- Job: floor of the electronics bay in a spraying drone's nose. Datum: frame centre, level with the frame's top; x forward, y left, z up.
- Frame: a beam 30 mm wide at x = 210, with M4 threads at y = ±101; rails 30 mm wide at y = ±175, with M4 threads at x = 170.
- Cover: its edge runs through (152, ±198), (255, ±187) and (285, ±117) at z = 23, on foam squeezed to 1 mm. Its screw posts end at (172, ±146, 58) and (246, ±100, 50) and take 3.5 mm screws from below.
- Circuit board: on four rubber mounts with M3 studs at x = 198 ±29, y = ±39, standing at z = 9.
- Two receivers, 56 x 36 mm, at (196, ±72), on adhesive pads.
- Cable seals for 20 mm holes at (175, ±108).
- Keep clear: a hinge bolt's head, 14 mm across, at (248, -179), up to z = 9; its lug, up to z = 4.5 from y = -156 outward; and a folded arm's lock sleeve, 57 mm across, whose axis runs from (281, -123) to (289, -66) at z = -20.
- Spray and sun. 3,000 a year.

The tray carries light parts but must keep spray out and stand years of sun, so it is moulded in ASA with a 2.5 mm wall.

The flat floor lies on the beam. Toward the sides it climbs, and so passes over the hinge bolt's head and lug. Toward the front it climbs too, and clears the folded arm's sleeve by over 4 mm. Where it has left the rails, two round feet reach down to them for the outer screws.

At the top a flange follows the cover's outline at z = 22, which leaves the foam its 1 mm. Four hollow pillars stand under the cover's posts. Their screws go up inside from below, so none of these holes opens into the bay or through the cover's roof. Pins in the cavity half form the hollows.

The board's mounts stand on four bosses, 8.4 mm across, with 4 mm holes for melted-in brass inserts, because a stud would soon strip a thread in ASA.

CAD program (CadQuery, mm):

```python
"""Nose tray. Here z counts from the ground, so the brief's z = 0, the frame's top, is DECK_Z = 366."""

import math
import cadquery as cq

DRAFT = 1  # degrees, on cast and moulded walls
WALL = 2.5  # moulded shells
CORNER_R, ROOT_R = WALL / 2, 1  # in their inside corners, and at the roots of their ribs and bosses
CLEAR = {3: 3.4, 4: 4.5, 5: 5.5, 6: 6.6}  # ISO 273 clearance holes
TAPPING_CLEAR = 3.9
ARM_Z = 346
RAIL_W = 30
RAIL_H = 40
RAIL_Y, BEAM_X = 175, 210
DECK_Z = ARM_Z + RAIL_H / 2
NOSE_RIM, NOSE_EDGE = 389, 6
NOSE_PLAN = ((152, 198), (255, 187), (285, 117))
NOSE_POSTS = ((172, 146, 424), (246, 100, 416))
TRAY_FLANGE = 4
TRAY_FLOOR_Y = 128
TRAY_FLOOR_X = 240
SEAL_SET = 1
TRAY_SCREW, TRAY_SIDE_X = 101, 170  # along the beam, along the rails
GROMMET_AT = (175, 108)
GROMMET_HOLE = 20
CONTROL_X = 198
CONTROL_HOLES = (29, 39)
CONTROL_BOSS = 9


def tan(degrees):
    return math.tan(math.radians(degrees))


def both_sides(points):
    """A plan's left half, from tail to nose, and its mirror image."""
    return [*((x, -y) for x, y in points), *reversed(points)]


def post(d, z0, z1, at=(0, 0), draft=DRAFT):
    """A round boss or core pin, d across at z0, that narrows toward z1."""
    height = abs(z1 - z0)
    base = cq.Vector(*at, min(z0, z1))
    if not draft:
        return cq.Workplane(obj=cq.Solid.makeCylinder(d / 2, height, base))
    narrow = d / 2 - height * tan(draft)
    low, high = (d / 2, narrow) if z1 > z0 else (narrow, d / 2)
    return cq.Workplane(obj=cq.Solid.makeCone(low, high, height, base))


def outline(points, radius):
    return cq.Sketch().polygon([*points, points[0]]).vertices().fillet(radius)


def sharp_edges(part):
    """The edges in a solid's inside corners; a blunt knee doesn't count."""
    solid = part.solids().val()

    def is_inside_corner(edge):
        faces = edge.ancestors(solid, "Face").Faces()
        if len(faces) != 2:
            return False
        middle = edge.positionAt(0.5)
        a, b = (face.normalAt(middle) for face in faces)
        # a small step across the corner stays in the material only where the corner is an inside one
        return math.degrees(a.getAngle(b)) > 35 and solid.isInside(middle + (a - b) * 0.05)

    return part.edges().filter(is_inside_corner)


def facet(a, b, c):
    a, b, c = cq.Vector(*a), cq.Vector(*b), cq.Vector(*c)
    return cq.Plane(a, normal=(b - a).cross(c - a))


def walls(plan, z, leans, inset):
    """The facets that stand on a plan's rear, left and front edges, moved in by inset, and lean inward, or outward where the angle is negative."""
    points = [(plan[0][0], 0), *plan, (plan[-1][0], 0)]
    planes = []
    for a, b, lean in zip(points, points[1:], leans):
        way = cq.Vector(a[1] - b[1], b[0] - a[0], 0).normalized()
        normal = (way + cq.Vector(0, 0, tan(lean))).normalized()
        planes.append(cq.Plane(cq.Vector(*a, z) - normal * inset, normal=normal))
    return planes


def faceted(planes, radius, inset=0):
    """A block cut to the facets and their mirror images, with all edges rounded; inset gives the room inside a wall."""
    block = cq.Workplane().box(1200, 1200, 1200)
    for plane in planes:
        p, n = plane.origin, plane.zDir
        for side in (1, -1) if abs(n.y) > 1e-6 else (1,):
            mirrored = cq.Plane((p.x, side * p.y, p.z), normal=(n.x, side * n.y, n.z))
            block = block.cut(cq.Workplane(mirrored).workplane(offset=-radius).rect(4000, 4000).extrude(2000))
    block = block.solids()
    return block.union(block.shell(radius - inset))


def pillar(at, low, high, d=12):
    """A hollow pillar that a screw goes up from below."""
    return post(d + 2 * (high - low) * tan(DRAFT / 2), low, high, at, DRAFT / 2)


def pillar_hole(at, low, high, d=12, hole=TAPPING_CLEAR):
    bore = post(d - 4 + 2 * (high - low) * tan(DRAFT / 2), low, high - WALL, at, DRAFT / 2)
    return bore.union(post(hole, high - WALL, high, at, 0))


TRAY_RIM = NOSE_RIM - SEAL_SET


def tray_form(inset):
    edge = walls(NOSE_PLAN, TRAY_RIM, (-3, -5, -5, -5), TRAY_FLANGE)
    flanks = [
        facet((0, TRAY_FLOOR_Y, DECK_Z), (0, 197, DECK_Z + 15), (100, TRAY_FLOOR_Y, DECK_Z)),
        facet((TRAY_FLOOR_X, 0, DECK_Z), (TRAY_FLOOR_X, 100, DECK_Z), (285, 0, DECK_Z + 17)),
    ]
    ends = [cq.Plane((0, 0, DECK_Z), normal=(0, 0, -1)), cq.Plane((0, 0, TRAY_RIM + 12), normal=(0, 0, 1))]
    return faceted([*edge, *flanks, *ends], 5, inset)


def control_holes():
    return [(CONTROL_X + a * CONTROL_HOLES[0], b * CONTROL_HOLES[1]) for a in (-1, 1) for b in (-1, 1)]


floor = DECK_Z + WALL
rim = cq.Workplane("XY", origin=(0, 0, TRAY_RIM))

tray = tray_form(0).cut(rim.rect(1200, 1200).extrude(100))
tray = tray.union(rim.placeSketch(outline(both_sides(NOSE_PLAN), NOSE_EDGE)).extrude(-WALL, taper=DRAFT))
for side in (1, -1):
    tray = tray.union(post(15, DECK_Z + 13.5, DECK_Z, (TRAY_SIDE_X, side * RAIL_Y)))
tray = sharp_edges(tray).fillet(CORNER_R)
tray = tray.cut(tray_form(WALL))

mid_wall = tray_form(WALL / 2)
for side in (1, -1):
    tray = tray.cut(post(10, TRAY_RIM, floor, (TRAY_SIDE_X, side * RAIL_Y)))
    for x, y, z in NOSE_POSTS:
        room = mid_wall.union(cq.Workplane().box(20, 20, 60).translate((x, side * y, TRAY_RIM + 30)))
        tray = tray.union(pillar((x, side * y), DECK_Z, z).intersect(room))
        tray = tray.cut(pillar_hole((x, side * y), DECK_Z - 1, z))
    for x, y in ((BEAM_X, TRAY_SCREW), (TRAY_SIDE_X, RAIL_Y)):
        tray = tray.cut(post(CLEAR[4], DECK_Z, floor, (x, side * y), 0))
    tray = tray.cut(post(GROMMET_HOLE, DECK_Z, floor, (GROMMET_AT[0], side * GROMMET_AT[1]), 0))
for at in control_holes():
    tray = tray.union(post(8.4, floor, DECK_Z + CONTROL_BOSS, at))
    tray = tray.cut(post(4, DECK_Z + CONTROL_BOSS, floor - 0.5, at, 0))
tray = (
    sharp_edges(tray)
    .filter(lambda e: floor - 0.1 <= e.Center().z <= TRAY_RIM and abs(e.Center().y) <= RAIL_Y - RAIL_W / 2)
    .fillet(ROOT_R)
)

result = tray
```
